Drives the pan axis of an indoor camera: it sits on a geared motor's shaft and walks round a fixed gear. Datum: the tip of the shaft, which points down; heights are upward from it.

- Shaft: brass, 5 mm, with two flats 3 mm apart from the tip up to a shoulder at 6 mm
- Mating gear: acetal, 52 teeth, module 0.5, 20° pressure angle, centres 19.5 mm apart, from 1.4 mm below the tip to 2.2 mm above it
- Ratio 2:1
- Fixed floor 1.4 mm below the tip
- Above 5.5 mm the shaft runs in a hole of 9.4 mm
- Torque 0.025 N m both ways, at up to 60°/s
- No play on the shaft, as it would show in the picture
- Runs quietly; 30,000 a year

The ratio and centres settle the teeth: 26 of module 0.5. At their pitch radius of 6.5 mm the torque makes 0.025 / 0.0065 = 3.8 N, which moulded nylon carries easily. Nylon also runs quietly against acetal.

The teeth are 3.2 mm long and end level with the top of the gear. Their lower face stays 0.4 mm above the floor. Over them stands a hub of 8 mm, which reaches up to the shaft's shoulder, so about 5 mm of the flats drive. The hub clears the 9.4 mm hole by 0.7 mm a side.

A plain moulded hole would be either loose or too tight. This one is 3.1 mm across the flats, with two small ribs on each side that leave 2.8 mm. They crush as the pinion is pressed on and take out the play. A flared mouth guides the shaft in.

CAD program (FreeCAD, mm):

```python
"""Pinion, hub upward. z = 0 is the underside of the teeth, 1 mm below the shaft's tip.

GEAR_TOP, PINION_Z and SEAT_Z are heights above a level 6 mm below the tip.
"""

import math
import FreeCAD as App
import Part
from FreeCAD import Vector

DRAFT = 0.6
LEAN = math.tan(math.radians(DRAFT))
MODULE = 0.5
PINION_TEETH = 26
BACKLASH = 0.2
GEAR_TOP = 8.2
PINION_Z = 5
PINION_HUB = 8
SEAT_Z = 16
SHAFT_D = 5
SHAFT_L = 10
SHAFT_FLATS = 3
FLATS_L = 6
CRUSH, CRUSH_R = 0.1, 0.4  # how far each crush rib overlaps the shaft's flat, and the rib's radius
ORIGIN, UP = Vector(0, 0, 0), Vector(0, 0, 1)


def polar(r, angle):
    return Vector(r * math.cos(math.radians(angle)), r * math.sin(math.radians(angle)), 0)


def post(x, y, root, tip, d, lean=LEAN):
    """A drafted pin, boss or hole along z, d across at its root."""
    length = abs(tip - root)
    return Part.makeCone(d / 2, d / 2 - length * lean, length, Vector(x, y, root), Vector(0, 0, tip - root))


def rib(x, y, root, tip, length, width, lean=LEAN):
    """A drafted rib or slot along z, length by width at its root."""
    less = 2 * abs(tip - root) * lean
    ends = []
    for z, d in ((root, 0), (tip, less)):
        a, b = (length - d) / 2, (width - d) / 2
        corners = [(-a, -b), (a, -b), (a, b), (-a, b), (-a, -b)]
        ends.append(Part.makePolygon([Vector(x + u, y + v, z) for u, v in corners]))
    return Part.makeLoft(ends, True, True)


def gear_outline(teeth):
    """Involute teeth of 20 degrees, the first on the x axis."""
    pitch = MODULE * teeth / 2
    base, tip, root = pitch * math.cos(math.radians(20)), pitch + MODULE, pitch - 1.25 * MODULE
    involute = lambda r: math.degrees(math.tan(a := math.acos(min(base / r, 1))) - a)
    half = lambda r: 90 / teeth - math.degrees(BACKLASH / 4 / pitch) + involute(pitch) - involute(r)
    start, edges = max(base, root), []
    for k in range(teeth):
        a = 360 * k / teeth
        for side in (-1, 1):
            edges.append(Part.Arc(*(polar(r, a + side * half(r)) for r in (start, pitch, tip))).toShape())
            if start > root:
                edges.append(Part.LineSegment(*(polar(r, a + side * half(start)) for r in (root, start))).toShape())
        edges.append(Part.Arc(*(polar(tip, a + side * half(tip)) for side in (-1, 0, 1))).toShape())
        edges.append(Part.Arc(*(polar(root, a + b) for b in (half(start), 180 / teeth, 360 / teeth - half(start)))).toShape())
    return Part.Face(Part.Wire(Part.sortEdges(edges)[0]))


def flats_hole(z, length):
    """The hole for the stepper's shaft, across its two flats, with two crush ribs on each."""
    width = SHAFT_FLATS + 0.1
    # the seam is turned to the side that the flats cut away
    hole = Part.makeCylinder(SHAFT_D / 2 - 0.02, length, Vector(0, 0, z)).rotated(ORIGIN, UP, 90)
    hole = hole.common(Part.makeBox(2 * SHAFT_D, width, length, Vector(-SHAFT_D, -width / 2, z)))
    x, y = SHAFT_D / 4, SHAFT_FLATS / 2 + CRUSH_R - CRUSH
    ribs = [Part.makeCylinder(CRUSH_R, length, Vector(i * x, j * y, z)) for i in (-1, 1) for j in (-1, 1)]
    return hole.cut(ribs)


teeth, shaft_end = GEAR_TOP - PINION_Z, SEAT_Z - SHAFT_L - PINION_Z
top = shaft_end + FLATS_L

outline = gear_outline(PINION_TEETH).rotated(ORIGIN, UP, 180 / PINION_TEETH - 90)
pinion = outline.extrude(Vector(0, 0, teeth))
pinion = pinion.fuse(post(0, 0, teeth, top, PINION_HUB)).removeSplitter()
pinion = pinion.cut(flats_hole(0, top))  # pressed on the flats, up to their shoulder

lead_in = post(0, 0, top, top - 0.9, SHAFT_D + 0.5, 0.6).rotated(ORIGIN, UP, 90)
lead_in = lead_in.common(rib(0, 0, top, top - 0.9, 2 * SHAFT_D, SHAFT_FLATS + 0.8, lean=0.6))
pinion = pinion.cut(lead_in)

result = pinion.removeSplitter()
Part.show(result)
```
